A steel driver's cab drums in the rain and heats up in the sun. Line its bare inner sheets, with as few different pieces as you can. The places to cover are:

- a roof bay, 700 x 1,350 clear between bearers and side frames;
- a roof strip, 370 x 1,350;
- two fields on the left wall between posts 460 apart, one of them 420 high;
- two places side by side on the right wall and one on the rear slope, each with room for a piece as large as fits the fields above.

The frame tubes stand 60 mm proud of the sheet, and the lining should stay well below them. It is glued on from inside, through a window opening, by one person. It carries no load. 150 cabs are built a year.

One size that suits every place is better than a shaped set, so the narrowest gaps decide. The posts leave 460, and the roof strip 370. A tile of 438 x 328 fits both.

In the roof bay six tiles lie in two rows of three at a pitch of 440 x 330, which takes 1,320 x 660 of the 1,350 x 700. Three more fill the strip, and five go on the walls and the rear slope: 14 a cab, 2,100 a year, all alike. A steel-rule die cuts each one, foam and damping sheet together, in one stroke.

Foam insulates the sheet, and a tile is light enough to hold up with one hand while the glue takes. But foam hardly damps the sheet: it weighs less than 1 kg a square metre, and the 3 mm steel 24. Foam alone therefore doesn't cure the drumming. So each tile is 12 mm of foam bonded to a damping sheet 3 mm thick, as thick as the steel, whose self-adhesive back goes on the steel. This sheet adds about 5 kg a square metre, and a tile still weighs under 1 kg. Bought as one board, the two layers remain one kind of piece. At 15 mm thick, the lining stays far below the 60 mm tubes. The corners have a 10 mm radius, so they don't lift or tear as easily as sharp ones.

Ordinary foam burns fast, here over the head of a driver who sits almost 10 m up. The foam is therefore a flame-retardant grade of nitrile rubber foam, and the damping sheet is flame-retardant too. The order names both, and asks for the supplier's certificate that the bonded board, with its adhesive, goes out by itself in the ISO 3795 burning test. Without it, no board is cut.

The model, in FreeCAD:

```python
"""Cab lining."""

import FreeCAD as App
import Part
from FreeCAD import Vector

LINING_L, LINING_W, LINING_T = 440, 330, 15  # 12 of foam on 3 of self-adhesive damping sheet


def make_cab_lining():
    # sound and heat insulation; flame-retardant nitrile rubber foam, the board certified to go out by itself in the ISO 3795 test
    length, width = LINING_L - 2, LINING_W - 2
    board = Part.makeBox(length, width, LINING_T, Vector(-length / 2, -width / 2, 0))
    corners = [e for e in board.Edges if abs(e.CenterOfMass.z - LINING_T / 2) < 0.01]
    return board.makeFillet(10, corners)


result = make_cab_lining()
Part.show(result)
```
